At the end of a robot's forearm, this housing carries the bearing on which the hand bends, and encloses two 61 mm mitre gears whose cones meet where the forearm and bend axes cross at right angles. From that crossing, the forearm's 100 mm collar ends 72 mm back, with a 74 mm spigot 5 mm long and six screws M3 on 87 mm; the crossed roller bearing, 80 mm across and 12 thick with six M3 on 67 mm, has its outer face 52 mm to the side, and an 86 mm V-ring sits round it. One gear has to go in, and be shimmed, after the bearing is fitted; peak torque is 14 N m in bending and 20 N m in forearm roll, the outside is hosed down, the inside holds grease, and we build 100 a year.

The hard part is getting a 61 mm gear in behind a fitted bearing. A neck along the forearm and a barrel along the bend axis meet at a mitre, and I cut the outer corner off at 52° for a cover. The opening is 97 by 68 mm, and both gears can be reached for shimming. But as drawn it is only 10 mm deep, and just below that the room narrows to 63 mm, so the gear passes with 1 mm a side, which a sand casting's tolerance on that width can use up. Before the core box is made, the full opening must be taken 16 mm down from the cover face; the gear then has over 6 mm to spare.

This hollow elbow shape suits sand casting in A356 round one core; from solid, the crossing bores would be slow to cut. The walls are 9.5 mm in the neck and 8 mm in the barrel, with a 6 mm radius in the crease between them.

The collar joint, bearing seat and cover face are milled. An O-ring groove of 77 mm lies just outside the collar's spigot, and the cover has a gasket under six M4 screws. Between the 80 mm seat and the 86 mm V-ring spigot, 3 mm of metal is left.

The model, in CadQuery:

```python
"""Wrist housing."""

import math
import cadquery as cq

LEAD = -0.5
PITCH = {3: 0.5, 4: 0.7}
GROOVE_WIDTH = 2
GROOVE_DEPTH = 1.15
SMALL_SEAL = (86, 95, 7)
BEND_RING_OUTSIDE, BEND_RING_WIDTH, BEND_RING_PCD = 80, 12, 67
FOREARM_RING = 77
COLLAR_R = 50
COLLAR_FACE = -72
COLLAR_PCD = 87
WRIST_NECK_R, WRIST_BARREL_R, WRIST_ROOM_R, BEND_SEAL_X, BEND_RING_X = 45, 46.5, 37, 46, 40
LID_SLANT, LID_HEIGHT, LID_LENGTH, LID_WIDTH = 52, 21, 117, 88
LID_FLANGE, LID_RIM, LID_INSET, LID_ANGLE = 8, 10, 5, 36
WRIST_BLEND = 6
BEND_FACE, BEND_FLOOR, BEND_BORE = BEND_RING_X + BEND_RING_WIDTH, BEND_RING_X - 7, 58

NECK = cq.Plane((0, 0, 0), (1, 0, 0), (0, 0, 1))
COLLAR = cq.Plane((0, 0, COLLAR_FACE), (1, 0, 0), (0, 0, -1))


def barrel_plane(z):
    return cq.Plane((-z, 0, 0), (0, 0, 1), (-1, 0, 0))


BARREL = barrel_plane(0)

slant_sin, slant_cos = math.sin(math.radians(LID_SLANT)), math.cos(math.radians(LID_SLANT))
LID = cq.Plane(
    (LID_HEIGHT * slant_sin, 0, LID_HEIGHT * slant_cos),
    (slant_cos, 0, -slant_sin),
    (slant_sin, 0, slant_cos),
)


def turned(profile, on):
    """Revolves corners (radius, z) about the plane's normal; a third number rounds the corner."""
    sketch = cq.Workplane(cq.Plane(on.origin, on.xDir, -on.yDir)).moveTo(*profile[0])
    for before, (r, z, *size), after in zip(profile, profile[1:], [*profile[2:], profile[0]]):
        if not size:
            sketch = sketch.lineTo(r, z)
            continue
        here = cq.Vector(r, z)
        back = (cq.Vector(*before[:2]) - here).normalized()
        ahead = (cq.Vector(*after[:2]) - here).normalized()
        half = math.asin((back - ahead).Length / 2)
        leg, rise = size[0] / math.tan(half), size[0] / math.sin(half) - size[0]
        start = here + back * leg
        middle = here + (back + ahead).normalized() * rise
        end = here + ahead * leg
        sketch = sketch.lineTo(start.x, start.y).threePointArc((middle.x, middle.y), (end.x, end.y))
    return sketch.close().revolve(360, (0, 0, 0), (0, 1, 0))


def seat(d, depth, face, lead=LEAD):
    """A bored seat with its lead-in."""
    return turned([(0, 0), (d / 2 - lead, 0), (d / 2, lead), (d / 2, -depth), (0, -depth)], face)


def beyond_lid(z):
    """Everything past the height z over the lid's face."""
    return cq.Workplane(LID).workplane(offset=z).rect(400, 400).extrude(200)


def lid_prism(inset, z0, z1):
    return (
        cq.Workplane(LID)
        .workplane(offset=z0)
        .slot2D(LID_LENGTH - 2 * inset, LID_WIDTH - 2 * inset)
        .extrude(z1 - z0)
    )


def tapped(spots, d, depth):
    """Blind tapped holes: the thread, and the drill that goes deeper."""
    thread = spots.circle(d / 2).extrude(-depth)
    core = spots.circle((d - PITCH[d]) / 2).extrude(-depth - 3 * PITCH[d])
    return thread, core


def wrist_housing_body():
    n, b, seal = WRIST_NECK_R, WRIST_BARREL_R, SMALL_SEAL[0] / 2
    neck = [
        (0, 20), (n - 8, 20), (n, -2, 30), (n, COLLAR_FACE + 17, 5), (COLLAR_R, COLLAR_FACE + 12, 4),
        (COLLAR_R, COLLAR_FACE), (0, COLLAR_FACE),
    ]
    barrel = [
        (0, -20), (b - 10, -20), (b, 6, 30), (b, BEND_SEAL_X - 11, 4), (b + 3, BEND_SEAL_X - 7, 3),
        (b + 3, BEND_SEAL_X), (seal, BEND_SEAL_X),
        (seal, BEND_FACE + LEAD), (seal + LEAD, BEND_FACE), (0, BEND_FACE),
    ]

    # the radius in the crease between neck and barrel, which runs out at the barrel's end
    body = (
        turned([*neck[:3], (n, -2 * b), (0, -2 * b)], NECK)
        .union(turned([*barrel[:3], (b, 2 * n), (0, 2 * n)], BARREL))
        .cut(beyond_lid(0))
    )
    body = (
        body.edges()
        .filter(lambda e: e.geomType() == "BSPLINE" and LID.toLocalCoords(e.positionAt(0.5)).z < -0.1)
        .fillet(WRIST_BLEND)
    )
    low = COLLAR_FACE + 17
    body = body.intersect(
        cq.Workplane("XY")
        .box(BEND_SEAL_X + 2 * n, 4 * n, 2 * b - low, centered=(False, True, False))
        .translate((-BEND_SEAL_X, 0, low))
    )

    return (
        body.union(turned(neck, NECK))
        .union(turned(barrel, BARREL))
        .union(lid_prism(0, -25, 1))
        .cut(beyond_lid(0))
    )


def wrist_housing_room():
    r, way = WRIST_ROOM_R - 1.5, BEND_BORE / 2
    neck = [(0, 15), (r - 6, 15), (r, -2, 20), (r, COLLAR_FACE - 6), (0, COLLAR_FACE - 6)]
    barrel = [
        (0, -15), (r - 6, -15), (r + 3, 6, 20), (r + 3, BEND_FLOOR, 3),
        (way, BEND_FLOOR), (way, BEND_FACE + 6), (0, BEND_FACE + 6),
    ]
    return (
        turned(neck, NECK)
        .union(turned(barrel, BARREL))
        .cut(beyond_lid(-LID_FLANGE))
        .union(lid_prism(LID_RIM, -LID_FLANGE - 2, 1))
    )


part = wrist_housing_body().cut(wrist_housing_room())
part = part.cut(seat(2 * WRIST_ROOM_R, 6, COLLAR))

# face groove for the O-ring
part = part.cut(
    cq.Workplane(COLLAR)
    .circle(FOREARM_RING / 2 + GROOVE_WIDTH)
    .circle(FOREARM_RING / 2)
    .extrude(-GROOVE_DEPTH)
)
part = part.cut(seat(BEND_RING_OUTSIDE, BEND_RING_WIDTH, barrel_plane(BEND_FACE)))

# collar screws
for tool in tapped(cq.Workplane(COLLAR).polarArray(COLLAR_PCD / 2, 30, 360, 6), 3, 7):
    part = part.cut(tool)

# bend ring screws, through the floor
part = part.cut(
    cq.Workplane(barrel_plane(BEND_RING_X))
    .polarArray(BEND_RING_PCD / 2, 30, 360, 6)
    .circle(3 / 2)
    .extrude(-10)
)

# lid screws
a, b = LID_LENGTH / 2 - LID_INSET, LID_WIDTH / 2 - LID_INSET
x = a - b + b * math.cos(math.radians(LID_ANGLE))
y = b * math.sin(math.radians(LID_ANGLE))
lid_spots = [(x, y), (-x, y), (x, -y), (-x, -y), (0, b), (0, -b)]
for tool in tapped(cq.Workplane(LID).pushPoints(lid_spots), 4, 6.3):
    part = part.cut(tool)

result = part
```
